- Carries a multirotor's electrical units between two rack tubes, and stiffens those tubes.
- Datum: middle of the underside; x across, y lengthwise, z up, mm.
- Rack tubes: inner faces x ±290; M5 at y ±180, ±410, z 115. Rungs cross at z 130.
- Strut: M5 at y 0, z 36.
- M4 from the floor: (±55, ±38); (-225, -140 and 140, ±44); (84, ±100 and ±180); (235, ±116 and ±164); (78 and 142, ±245); (173 and 237, ±50); (144 and 196, ±182); bus bases at x -213 and 27, y ±325 - 7, and x -27 and 213, y ±325 + 7.
- M6: x 60, 80, 160, 180, y ±375.8.
- Aerials, 10 mm: (-225, 0), (-140, 0).
- Stiffening angles: 4.8 mm rivets, x 0, ±130, ±260, y ±76, ±428.
- Hard landing: 3.6 kN at each rack bolt, estimated.
- 20 a year.

One channel does both jobs: its floor carries the units and its walls act as deep webs beside the rack tubes. It is laser-cut from 2.28 mm 5052-H32, which takes a 2.5 mm inside bend, then folded twice and anodised. Outside it is 580 mm wide, to meet both tubes, and 910 mm long, which covers the outer bolts by 45 mm.

The walls rise to 128 mm, 2 mm under the rungs, and leave 13 mm above the bolts' centres.

Windows lighten the walls. Between the bolts at 180 and 410 mm the wall carries 3.6 kN in shear, so the window there is a 70 mm round hole: the remaining 58 x 2.28 mm sees 27 MPa. Nearer the middle there are slots, 180 x 70 mm. Their round ends reach 30 mm past the bolts at 180 mm; beside those bolts' holes 53 mm of wall remains and sees 30 MPa. Six windows with 18 mm corners lighten the floor where no unit is fixed. All holes are cut in the flat, so one program sets every position.

The part in CadQuery (millimetres):

```python
"""Deck."""

import cadquery as cq

SIDES = (-1, 1)
BEAM = 50
TIE = 30
SHEET = 2.28
BEND_R = 2.5
CLEAR = {4: 4.5, 5: 5.5, 6: 6.6}
RIVET_HOLE = 4.9
BEAM_Z = 615
RACK_X = 305
BEAM_TOP = BEAM_Z + BEAM / 2
TIE_Z = BEAM_TOP + TIE / 2
POST_BOLTS = (35, 79)
STRUT_BOLT_Z = TIE_Z - POST_BOLTS[1]
DECK_Z, DECK_L, DECK_TOP, DECK_HANGERS = 540, 910, 668, (-410, -180, 180, 410)
DECK_WINDOW_Z, DECK_WINDOW_D, DECK_SLOT_L, DECK_SLOT_Y, DECK_PORT_Y = 58, 70, 180, 120, 330
DECK_HALF = RACK_X - TIE / 2
RIB_RIVETS = range(-260, 261, 130)
RIB_YS = (76, 428)
BUS_X = 120
BUS_Y = 325
BASE_SCREWS = [(s * 93, s * 7) for s in SIDES]
STUDS = range(-60, 61, 20)
BARS = {"minus": (-1, ("link", "left pack", "left lower", "left upper", "right upper", "right lower", "right pack")),  # side, and what each stud takes
        "plus": (1, ("left lower", "left upper", "feed a", "feed b", "link", "right upper", "right lower"))}
STUD_X = {pole: {use: side * BUS_X + u for use, u in zip(uses, STUDS)} for pole, (side, uses) in BARS.items()}
INWARD = ("link", "right pack", "feed a", "feed b")  # the other leads leave toward the deck's nearer end, those of the plus bar through a fuse
STRIP_SPAN = 50.8
UNITS = {  # middle on the deck's rear half, and the offset of the two fixing bolts
    "Contactor": ((84, 140), (0, 40)), "Main fuse": ((235, 140), (0, 24)),
    "Current sensor": ((110, 245), (32, 0)), "Pre-charge module": ((205, 50), (32, 0)), "Tap fuse": ((170, 182), (26, 0))}
MIDDLE_UNITS, MIDDLE_BOLT, AERIAL_HOLE = {"Stop receiver": -225, "Radio": -140, "Link fuse": STUD_X["plus"]["link"]}, 44, 14
DAMPERS = [(i * 55, j * 38) for i in SIDES for j in SIDES]


def both(*xs):
    return [s * x for x in xs for s in SIDES]


def unit_bolts(name, end):
    (x, y), (u, v) = UNITS[name]
    return [(x + s * u, end * y + s * v) for s in SIDES]


DECK_BOLTS = {name: [spot for end in SIDES for spot in unit_bolts(name, end)] for name in UNITS}
DECK_BOLTS.update({name: [(x, v) for v in both(MIDDLE_BOLT)] for name, x in MIDDLE_UNITS.items()})
BUS_BOLTS = [(x + u, y + v) for x in both(BUS_X) for y in both(BUS_Y) for u, v in BASE_SCREWS]
INSULATORS = [(x, y) for use, x in STUD_X["plus"].items() if use not in INWARD for y in both(BUS_Y + STRIP_SPAN)]
RIB_SPOTS = [(x, y) for y in both(*RIB_YS) for x in RIB_RIVETS]

DECK_H = DECK_TOP - DECK_Z
inside = (
    cq.Workplane("XY", origin=(0, 0, SHEET))
    .box(2 * (DECK_HALF - SHEET), DECK_L, DECK_H - SHEET, centered=(True, True, False))
    .edges("|Y and <Z").fillet(BEND_R)
)
deck = (
    cq.Workplane("XY")
    .box(2 * DECK_HALF, DECK_L, DECK_H, centered=(True, True, False))
    .edges("|Y and <Z").fillet(BEND_R + SHEET)
    .cut(inside)
)

# Floor
for spots, diameter in (
    (DAMPERS + BUS_BOLTS + [spot for spots in DECK_BOLTS.values() for spot in spots], CLEAR[4]),
    (INSULATORS, CLEAR[6]),
    (RIB_SPOTS, RIVET_HOLE),
    ([(MIDDLE_UNITS[name], 0) for name in ("Stop receiver", "Radio")], AERIAL_HOLE),
):
    deck = deck.cut(cq.Workplane("XY").pushPoints(spots).circle(diameter / 2).extrude(SHEET))

for x, y, width, length in ((-125, 188, 280, 176), (-125, 392, 280, 40), (215, 240, 110, 80)):
    deck = deck.cut(
        cq.Workplane("XY").pushPoints([(x, y), (x, -y)]).rect(width, length).extrude(SHEET)
        .edges("|Z").fillet(18)
    )

# Side walls
hangers = [(y, TIE_Z - DECK_Z) for y in DECK_HANGERS] + [(0, STRUT_BOLT_Z - DECK_Z)]
slots = [(y, DECK_WINDOW_Z) for y in both(DECK_SLOT_Y)]
ports = [(y, DECK_WINDOW_Z) for y in both(DECK_PORT_Y)]
deck = (
    deck
    .cut(cq.Workplane("YZ").pushPoints(hangers).circle(CLEAR[5] / 2).extrude(DECK_HALF, both=True))
    .cut(cq.Workplane("YZ").pushPoints(slots).slot2D(DECK_SLOT_L, DECK_WINDOW_D).extrude(DECK_HALF, both=True))
    .cut(cq.Workplane("YZ").pushPoints(ports).circle(DECK_WINDOW_D / 2).extrude(DECK_HALF, both=True))
)

result = deck
```
